Two of these arms lift a robot's loaded tray. Each turns with a gear bolted to its outboard face, and carries the tray on a pin at its far end.

Measured from the gear's axis toward the tray pin:
- Gear bolts (No. 8) at −19.05 and +31.75 mm, each 6.35 mm above and below the centreline. A 3.175 mm square axle passes through at 0.
- Tray pin at 190.5 mm. Its bearing flat bolts on at 165.1 and 177.8 mm.
- A peg for a rubber band at 139.7 mm.
- Torque at motor stall: 11.7 N m per arm.
- At rest the arm points forward, 4.5° below level. It must stop after about 95° against a fixed sleeve, 12.7 mm in diameter, centred 21 mm behind and 49 mm above the axis.
- A tray plate moves past 12 mm inboard of the gear's face.

Two a year, used indoors.

The arm bends in the plane of the gear, so I want metal at its upper and lower edges but little depth sideways. A shallow channel in 1.6 mm aluminium 5052, laser-cut and folded, gives both.

It is 228.6 mm long and 28.6 mm high. The web lies flat on the gear, and the flanges turn inboard to a total depth of 9 mm, which leaves 3 mm to the tray plate. They have no holes. The web's staggered 12.7 mm grid puts axle, peg and pin on the centreline, and the gear's bolts in the rows beside it.

The height also sets the stop. The edge is 14.3 mm from the centreline and the sleeve's centre is 53.3 mm from the axis. So they meet asin((14.3 + 6.35) / 53.3) = 22.8° before the centreline would reach the sleeve's centre, after 94.9° of travel.

At the outer gear bolts a stall gives 9.75 N m. Less the two 4.6 mm bolt holes, the section modulus there is about 432 mm³, so that is 23 MPa, far below the yield of 193.

The model, in CadQuery:

```python
"""Crank. x = 0 is the middle of its length: the gear's axis is at x = 88.9, the tray pin at x = -101.6. The gear lies on z = 0, and +z points inboard."""

import cadquery as cq

P = 12.7  # hole grid
HOLE = 4.6  # square frame hole
T = 1.6  # sheet
BEND = 1.6  # inside radius
CORNER = 2.0
CRANK_L = 15 * P
CRANK_TAIL = 2 * P
CRANK_FLANGE = 7.4


def channel(holes, depth, rows=2):
    """A channel along x: the back of its web on z = 0, its flanges up."""
    length, width = holes * P, rows * P
    inside = (
        cq.Workplane("XY", origin=(0, 0, T))
        .box(length, width, depth, centered=(True, True, False))
        .edges("|X and <Z")
        .fillet(BEND)
    )
    return (
        cq.Workplane("XY")
        .box(length, width + 2 * T, T + depth, centered=(True, True, False))
        .edges("|X and <Z")
        .fillet(BEND + T)
        .cut(inside)
        .edges("|Y and >Z")
        .fillet(CORNER)
    )


length = CRANK_TAIL + CRANK_L + P
holes = round(length / P)

# The web has two rows of holes and a third, staggered row between them.
result = (
    channel(holes, CRANK_FLANGE)
    .copyWorkplane(cq.Workplane("XY"))
    .rarray(P, P, holes, 2)
    .rect(HOLE, HOLE)
    .cutBlind(T)
    .copyWorkplane(cq.Workplane("XY"))
    .rarray(P, P, holes - 1, 1)
    .rect(HOLE, HOLE)
    .cutBlind(T)
)
```
